We need the plus contact for a row of three button cells on a small vibrating robot, 20 a year. It must press with at least 1 N on any set of cells.

Measure from the body's front face, its centre plane and its underside.
- The cells' axis is 15.8 mm up. The stack ends 1.5 mm ahead of the face with cells 5.4 mm long, and 0.3 mm ahead with cells of 5.0 mm.
- Cells are put in from above, the front one last.
- The body has a cross bar at the front: 2.4 mm deep from the face, 3.2 to 5.2 mm up, with an open window 5.6 mm wide behind it.
- A cradle foot 3.4 mm wide stands on the middle of the bar.
- Spinning weights come within 6.4 mm of the centre plane on both sides.
- The plus wire is soldered on at the lower edge.

Glue alone must not carry the reaction to the contact force. The shop can't cut sheet under 0.3 mm.

A spring in 0.3 mm sheet is stiff, so I give it length. The finger starts 2.5 mm up, between two slits in a 10 x 5 mm plate, leans out by 28°, and comes back at a knee to touch the cell near its middle. The knee is formed 15° further than drawn, which with the 0.4 mm that the drawn finger reaches into the long stack gives about 2.4 mm of preload: some 2.2 N on long cells and 1.1 N on short ones.

At the 3.3 mm wide root the stress is 2.2 x 13.1 / 0.0495 = 580 MPa. That calls for 301 spring stainless. The finger tapers so that it bends evenly, and the slits end in 1.4 mm round reliefs. A flared end catches the last cell from above and lets it push the finger aside.

The finger pulls the plate's top forward with about 7 N. Two hooks, 0.9 mm wide, curl over the bar and down behind it, one on each side of the cradle foot. They press on the glue instead of peeling it. The blank is laser cut, formed and tinned for the wire.

CAD program (build123d, mm):

```python
"""Front terminal.

x runs forward from the middle of the body, whose front face is at x = 10.3; z runs up from its underside.
The finger is drawn 0.4 mm into the stack of 5.4 mm cells; its knee is formed 15 degrees further.
"""

from math import cos, radians, sin, sqrt
from build123d import *

PITCH = 2.54
ROW_Y = 7.62 / 2
POSITIONS = 8
BODY_L = 20.6
CHASSIS_H, DECK_H = 3.2, 3.4
DECK_TOP = CHASSIS_H + DECK_H
DECK_SHIFT = 0.4
BAR_L = 2.4
BAR_H = 2
SOCKET_L = 10.2
CELL_D, CELL_L, CELLS = 11.6, 5.4, 3
CRADLE_WALL = 0.8
CRADLE_PLAY = 0.1
STRIP = 0.3  # the thinnest sheet that the laser cuts
TERMINAL_R = 1.2
FRONT_W, FRONT_H, FRONT_CORNER = 10, 5, 2.2
HOOK_Y, HOOK_W, HOOK_L = 2.25, 0.9, 1.5  # two hooks reach behind the body's front bar, and take the finger's pull
SLIT_W, SLIT_FROM, SLIT_END_D = 0.3, 2.5, 1.4  # the slits end in round reliefs
SPRING_ROOT_W, SPRING_TIP_W = 3.3, 1  # tapered, so that it bends evenly
SPRING_OUT, SPRING_BACK, SPRING_REACH = 28, 10, 4.5
SPRING_LIP, SPRING_FLARE = 4, 60  # its lead-in ends ahead of the stack even when the finger is free
SPRING_PRESS = 0.4
RESISTOR_D = 2.4
RESISTOR_UP = 2.3


def pocket_x(position):
    return (position - (POSITIONS + 1) / 2) * PITCH


def contact_x(position):
    """Along the body, from its middle; positions count from the rear."""
    return pocket_x(position) + DECK_SHIFT


SOCKET_X = contact_x(0.5)
REAR_X = SOCKET_X + SOCKET_L / 2
CELL_X = REAR_X + STRIP
CELL_Z = DECK_TOP + RESISTOR_UP + sqrt(((CELL_D + RESISTOR_D) / 2 + CRADLE_WALL + CRADLE_PLAY) ** 2 - ROW_Y**2)
TOP = CELL_Z + CELL_D / 2
BAR_TOP = CHASSIS_H + BAR_H


def spring_runs():
    """From the foot of the plate out, back to the middle of the front cell, and out again as a lead-in."""
    out, back, mid = radians(SPRING_OUT), radians(SPRING_BACK), TERMINAL_R + STRIP / 2
    ahead = BODY_L / 2 + mid * (1 - cos(out)) + SPRING_REACH * sin(out) + mid * (cos(back) - cos(out)) - mid * (1 - cos(back))
    length = (ahead + SPRING_PRESS - CELL_X - CELLS * CELL_L) / sin(back)
    return [(SLIT_FROM + STRIP, -SPRING_OUT, TERMINAL_R), (SPRING_REACH, SPRING_OUT + SPRING_BACK, TERMINAL_R), (length, -SPRING_FLARE, TERMINAL_R), (SPRING_LIP, 0, 0)]


def hook_runs():
    """From the top of the plate over the body's front bar, and down behind it."""
    return [(BAR_TOP - FRONT_H, 180, BAR_L / 2), (HOOK_L, 0, 0)]


def strip_section(start, heading, runs, thickness):
    """The section of a bent strip whose middle line leaves start along heading (degrees)."""
    here, way, half = Vector(start), Vector(1, 0).rotate(Axis.Z, heading), thickness / 2
    left = lambda: way.rotate(Axis.Z, 90)
    with BuildSketch() as section:
        with BuildLine():
            Line(here + left() * half, here - left() * half)
            for length, turn, radius in runs:
                if length:
                    for side in (half, -half):
                        Line(here + left() * side, here + left() * side + way * length)
                    here += way * length
                if turn:
                    pivot = Axis(here + left() * (radius + half) * (1 if turn > 0 else -1), (0, 0, 1))
                    swing = lambda point, angle: pivot.position + (point - pivot.position).rotate(Axis.Z, angle)
                    for side in (half, -half):
                        ThreePointArc(*(swing(here + left() * side, turn * part) for part in (0, 0.5, 1)))
                    here, way = swing(here, turn), way.rotate(Axis.Z, turn)
            Line(here + left() * half, here - left() * half)
        make_face()
    return section.sketch


def mirrored(half):
    """A symmetric outline from the corners of its right half."""
    with BuildSketch() as outline:
        Polygon(*half, *[(-x, y) for x, y in reversed(half)], align=None)
    return outline.sketch


def finger_half(z):
    """Half the finger's width at this height."""
    return (SPRING_ROOT_W + (SPRING_TIP_W - SPRING_ROOT_W) * (z - SLIT_FROM) / (TOP - SLIT_FROM)) / 2


def front_plate():
    """The foot and its two ears, without finger and hooks."""
    between = mirrored([(SPRING_ROOT_W / 2 + SLIT_W, SLIT_FROM), (HOOK_Y - HOOK_W / 2, FRONT_H)])
    with BuildSketch() as plate:
        with Locations((0, FRONT_H / 2)):
            RectangleRounded(FRONT_W, FRONT_H, FRONT_CORNER)
        add(between, mode=Mode.SUBTRACT)
        with Locations((0, SLIT_FROM)), GridLocations(SPRING_ROOT_W + SLIT_END_D, 0, 2, 1):
            Circle(SLIT_END_D / 2, mode=Mode.SUBTRACT)
    return plate.sketch


plate, taper = front_plate(), mirrored([(finger_half(z), z) for z in (SLIT_FROM, TOP)])
spring, hook = (strip_section((BODY_L / 2 + STRIP / 2, z), 90, runs, STRIP) for z, runs in ((0, spring_runs()), (FRONT_H, hook_runs())))
with BuildPart() as terminal:
    with BuildSketch(Plane.XZ):
        add(spring)
    extrude(amount=SPRING_ROOT_W, both=True)
    with BuildSketch(Plane.YZ):
        add(taper)
    extrude(amount=BODY_L, mode=Mode.INTERSECT)
    with BuildSketch(Plane.YZ.offset(BODY_L / 2)):
        add(plate)
    extrude(amount=STRIP)
    with BuildSketch(*(Plane.XZ.offset(side * HOOK_Y) for side in (1, -1))):
        add(hook)
    extrude(amount=HOOK_W / 2, both=True)

result = terminal.part
```
